- Bracket on the side of a robot's elbow that carries a guide ring for the customer's hoses.
- Datum: the elbow's axis; x along the forearm, y toward it.
- The elbow casting offers four M8 threads in one flat plane, at (108, 114), (48, 180), (−48, 180) and (−80, 156) mm.
- The ring's foot, 65 × 60 mm, sits on the outer side and takes two M5 screws at (84, 156) and (84, 192) mm. The ring's centre stands 70 mm off the plate.
- A motor cover on the same plane must stay removable. Its edge runs from (−129, 72) to (112, 92) mm.
- Load: 5 kg of hoses, doubled by the arm's motion, so 100 N at the ring.
- 120 a year.

All the fixing points lie in one plane, so a flat plate is enough. The ring's pull of 100 N at 70 mm makes 7 N m. Over a 100 mm strip of 6.35 mm S235 that is 7,000 / 672 = 10 N/mm².

The M5 threads set the thickness. They are tapped straight into the plate, 1.3 diameters deep, so the ring can be changed without taking the plate off the arm.

The lower edge keeps off the motor cover: it runs at y = 100 mm near the front, 8 mm clear, and climbs to 134 mm at the back. The plate is 270 mm long and ends at y = 243 mm.

Four M8 screws spread over 188 mm hold it against twisting when the hoses tug sideways.

It is laser cut, its holes are finished in a jig, and it is tumbled and powder coated with the threads masked.

The part in FreeCAD (millimetres):

```python
"""Dress plate."""

import FreeCAD as App
import Part
from FreeCAD import Vector

T6 = 6.35
CLEARANCE = {3: 3.4, 4: 4.5, 5: 5.5, 6: 6.6, 8: 9, 10: 11, 12: 13.5, 16: 17.5, 20: 22}


def both(v, middle=0):
    return (middle - v, middle + v)


def outline(corners):
    """A face through corners (x, y, radius), its corners still sharp."""
    points = [Vector(x, y, 0) for x, y, r in corners]
    return Part.Face(Part.makePolygon(points + points[:1]))


DRESS_RING = Vector(120, 174, 0)
DRESS_PLATE_SCREW_HOLES = [(108, 114, 0), (48, 180, 0), (-48, 180, 0), (-80, 156, 0)]
DRESS_RING_HOLES = [DRESS_RING + Vector(-36, y, 0) for y in both(18)]
corners = [(-128, 134, 4), (40, 100, 20), (142, 100, 4), (142, 243, 4), (-128, 243, 4)]
thickness = T6

part = outline(corners).extrude(Vector(0, 0, thickness))
for x, y, r in corners:
    middle = Vector(x, y, thickness / 2)
    part = part.makeFillet(r, [e for e in part.Edges if e.CenterOfMass.distanceToPoint(middle) < 0.001])

# M8 clearance holes, and M5 tapped through for the dress ring
holes = [Part.makeCylinder(CLEARANCE[8] / 2, thickness, Vector(*p)) for p in DRESS_PLATE_SCREW_HOLES]
holes += [Part.makeCylinder(5 / 2, thickness, p) for p in DRESS_RING_HOLES]

result = part.cut(holes)
Part.show(result)
```
